The rear ball bearing of a servo motor has to slide lengthwise as the shaft warms up, yet mustn't rattle. Its housing is aluminium and runs up to 80 K above the room; we want a liner between the two.

Measure from the housing's mouth. The housing's bore is 44 H7 and 15.5 mm deep, with a flat floor and a 5 mm wall round it. The bearing's outer ring is 40 mm across (0 to −0.011) and lies from 1.5 to 13.5 mm. Behind it, a spring washer 39 mm across fills the last 2 mm and pushes the ring forward with 120 N. The radial load is 256 N, and the liner must never turn or creep in the housing. Yearly need: 30,000.

Steel grows like the bearing's ring. In bare aluminium the play would grow by 0.03 mm over 80 K (9.5 × 10⁻⁶ × 40 × 80). The sleeve is turned from C45 tube.

Its outside is 44.08 mm, so it goes in 0.04 to 0.09 mm tight. The same 80 K takes 0.033 mm of that, which leaves a thin 0.009 mm at worst.

The bore is 40.02 mm ± 0.0125, which leaves the ring 0.008 to 0.044 mm of play at room temperature. The hot housing squeezes the sleeve less: about 0.4 of the 0.033 mm that the fit loses opens the bore, so the play grows by 0.013 mm and can reach 0.057 mm. In bare aluminium it would reach 0.074 mm. Pressing closes the bore, so it is finished last, in the housing. A 0.5 mm chamfer inside the inner end lets the boring tool stop short of the floor.

The wall is 2.03 mm and the length 15.5, so the sleeve guides both ring and washer. A chamfer outside the inner end leads it into the housing, and one inside the mouth leads in the bearing.

CAD program (OpenSCAD, mm):

```openscad
// Bearing sleeve. The chamfer inside its inner end lets the boring tool run out short of the housing's floor.

$fn = 192;

FRAME_END_Z = 93;
REAR_D = 40;
REAR_W = 12;
REAR_Z = 88;
// the rear ring floats in a steel sleeve, whose bore is sized last, after pressing in
SLEEVE_D = 44;
SLEEVE_TIGHT = 0.08;
REAR_PLAY = 0.02;
WAVE_GAP = 2;
LEAD_IN = 0.5;
SPIGOT_L = 6.5;

BRACKET_FLOOR = REAR_Z + REAR_W + WAVE_GAP - FRAME_END_Z;
SLEEVE_L = SPIGOT_L + BRACKET_FLOOR;
SLEEVE_R = (SLEEVE_D + SLEEVE_TIGHT) / 2;
SLEEVE_BORE_R = (REAR_D + REAR_PLAY) / 2;

module sleeve() {
    rotate_extrude()
        polygon([
            [SLEEVE_BORE_R + LEAD_IN, 0],
            [SLEEVE_R, 0],
            [SLEEVE_R, SLEEVE_L - LEAD_IN],
            [SLEEVE_R - LEAD_IN, SLEEVE_L],
            [SLEEVE_BORE_R + LEAD_IN, SLEEVE_L],
            [SLEEVE_BORE_R, SLEEVE_L - LEAD_IN],
            [SLEEVE_BORE_R, LEAD_IN]
        ]);
}

sleeve();
```
